Behind the lidar slot in a serving robot's base we need a back wall that keeps fingers and crumbs away from the electronics. Datum is the floor midway between the driven wheels, x left, y rear, z up, in mm. The slot runs round the front from z 158, the top of the lower cover, to z 186, the underside of the upper one. The lidar stands at (0, -198), its rear at y -167, and must see at least 100° to each side of straight ahead. The lower cover has an opening round it, 66 mm wide and open to the rear, so that the cover slides off forward past the lidar.

Overhead is a steel deck with its underside at z 202 and screw holes at (±42, -124) and (±122, -94). Posts of 14 mm diameter stand behind at (±90, -92). The wall gets wiped and poked but carries no load. Yearly need: 3,000.

The view decides the plan. From a rounded apex at y -156, 11 mm behind the lidar, the wall sweeps back about 20° on both sides. The lidar's limit is then the wall's far end, some 28° behind square, so it sees well over the 100° a side.

I mould it in black ABS, which shows little inside a dark slot and reflects little beside the lidar. The section is an L: a wall 2 to 3 mm thick up to z 185.6, which leaves 0.4 mm under the upper cover, and a 2.5 mm floor that lies on the lower cover. The floor reaches 24 mm back and stops about 2.5 mm short of the posts.

Nothing may stand above the floor in the slot, so the part hangs from the deck. Four legs rise behind the wall to z 202 and take thread-forming screws from above. They are hollow from below, which avoids thick plastic and sink marks.

A floor behind the wall alone would not keep fingers and crumbs out. Between lidar and wall the lower cover's opening would stay uncovered: 11 mm at the middle, and room for a 21 mm circle on each side. So the 2.5 mm floor also runs forward from the wall to y -198, 76 mm wide, with a round cutout of 66 mm diameter about the lidar's centre. It laps 5 mm over the cover on each side, leaves 2 mm round the lidar's rear half and still lets the cover slide out beneath it. Crumbs under 2 mm can still fall through that gap. The floor's top at z 160.5 leaves the lidar 25.5 of the slot's 28 mm.

CAD program (CadQuery, mm):

```python
"""Slot liner."""

import math
import cadquery as cq

GAP = 0.4  # between neighbouring covers
DRAFT = math.tan(math.radians(1))
WELL_D, WELL_WALL, LEG_BOSS = 14.5, 2.5, 11  # hollow legs
BASE_HALF_W, BASE_HALF_L = 255, 272
BASE_FRONT_CORNER = (52, 70, 190)  # centre and radius
SKIRT_Z = 28
SLOT_Z0 = 158
SLOT_Z1 = 186
CHASSIS_Z = 104
LINER_APEX, LINER_END, LINER_SCREWS = -160, (250, -66), [(42, -124), (122, -94)]
LIDAR_AT, LIDAR_OPENING, LIDAR_LAP = (0, -198), 66, 5  # the lower cover's opening round the lidar, and the floor's lap over each side of it
DECK_Z = 207
DECK_T = 5
DECK_UNDER = DECK_Z - DECK_T


def base_plan(z, inset):
    """The front half of the base's oval of tangent arcs."""
    cx, cy, r = BASE_FRONT_CORNER
    a, b, r = BASE_HALF_W - inset, BASE_HALF_L - inset, r - inset
    side_r = (cy**2 + (a - cx) ** 2 - r**2) / (2 * (a - cx - r))
    end_r = (cx**2 + (b - cy) ** 2 - r**2) / (2 * (b - cy - r))
    u = math.atan2(cy, cx - a + side_r)
    v = math.atan2(cy - b + end_r, cx)
    side = ((a - side_r) + side_r * math.cos(u / 2), -side_r * math.sin(u / 2))
    start, mid, end = [(cx + r * math.cos(t), -cy - r * math.sin(t)) for t in (u, (u + v) / 2, v)]

    def left(p):
        return (-p[0], p[1])

    return (
        cq.Workplane("XY", origin=(0, 0, z))
        .moveTo(a, 0)
        .threePointArc(side, start)
        .threePointArc(mid, end)
        .threePointArc((0, -b), left(end))
        .threePointArc(left(mid), left(start))
        .threePointArc(left(side), (-a, 0))
        .close()
    )


def liner_line(z, inset=0, behind=0):
    """All that lies behind the lidar slot's back wall."""
    slope = math.atan2(LINER_END[1] - LINER_APEX, LINER_END[0])
    r = 60 - inset
    centre = LINER_APEX + behind + 60 / math.cos(slope)
    x, y = r * math.sin(slope), centre - r * math.cos(slope)
    reach = y + (300 - x) * math.tan(slope)
    return (
        cq.Workplane("XY", origin=(0, 0, z))
        .moveTo(x, y)
        .lineTo(300, reach)
        .lineTo(300, 400)
        .lineTo(-300, 400)
        .lineTo(-300, reach)
        .lineTo(-x, y)
        .threePointArc((0, centre - r), (x, y))
        .close()
    )


def body(low, high):
    """A drafted solid between two outlines."""
    return cq.Workplane(obj=cq.Solid.makeLoft([low.val(), high.val()], True))


top = SLOT_Z1 - GAP

# The lower shells' wall, run on upward and downward
flank = body(base_plan(0, 8 - SKIRT_Z * DRAFT), base_plan(DECK_Z, 8 + (DECK_Z - SKIRT_Z) * DRAFT))
liner = body(liner_line(SLOT_Z0), liner_line(top, 0.5)).intersect(flank)

# the floor runs forward and closes the cover's opening
half, front, rear = LIDAR_OPENING / 2 + LIDAR_LAP, LIDAR_AT[1], LINER_APEX + 20
lap = cq.Sketch().rect(2 * half, rear - front).vertices("<Y").fillet(2)
liner = liner.union(
    cq.Workplane("XY", origin=(0, (front + rear) / 2, SLOT_Z0)).placeSketch(lap).extrude(WELL_WALL, taper=1)
)

# room for the lidar
liner = liner.cut(
    cq.Workplane(
        obj=cq.Solid.makeCone(
            LIDAR_OPENING / 2,
            LIDAR_OPENING / 2 + (WELL_WALL + 2) * DRAFT,
            WELL_WALL + 2,
            cq.Vector(*LIDAR_AT, SLOT_Z0 - 1),
        )
    )
)

liner = liner.cut(body(liner_line(SLOT_Z0 + WELL_WALL, 3), liner_line(top + 1, 2.5)))
liner = liner.cut(liner_line(CHASSIS_Z, behind=24).extrude(SLOT_Z1 - CHASSIS_Z))

# it hangs from the deck; each hollow leg ends in a boss for a 4.2 thread-forming screw
seat = DECK_UNDER - LEG_BOSS
roof = seat - WELL_WALL
leg = (
    cq.Workplane("XZ")
    .polyline(
        [
            (0, SLOT_Z0),
            (WELL_D / 2 + (seat - SLOT_Z0) * 1.5 * DRAFT, SLOT_Z0),
            (WELL_D / 2, seat),
            (8.6 / 2 + LEG_BOSS * DRAFT, seat),
            (8.6 / 2, DECK_UNDER),
            (0, DECK_UNDER),
        ]
    )
    .close()
    .revolve(360, (0, 0), (0, 1))
)
bore = (
    cq.Workplane("XZ")
    .polyline(
        [
            (0, SLOT_Z0 - 1),
            (WELL_D / 2 - WELL_WALL + (roof - SLOT_Z0 + 1) * 1.5 * DRAFT, SLOT_Z0 - 1),
            (WELL_D / 2 - WELL_WALL, roof),
            (3.4 / 2 - (DECK_UNDER - roof) * 0.5 * DRAFT, roof),
            (3.4 / 2, DECK_UNDER),
            (0, DECK_UNDER),
        ]
    )
    .close()
    .revolve(360, (0, 0), (0, 1))
)
for x, y in LINER_SCREWS:
    for s in (-1, 1):
        liner = liner.union(leg.translate((s * x, y, 0))).cut(bore.translate((s * x, y, 0)))

result = liner
```
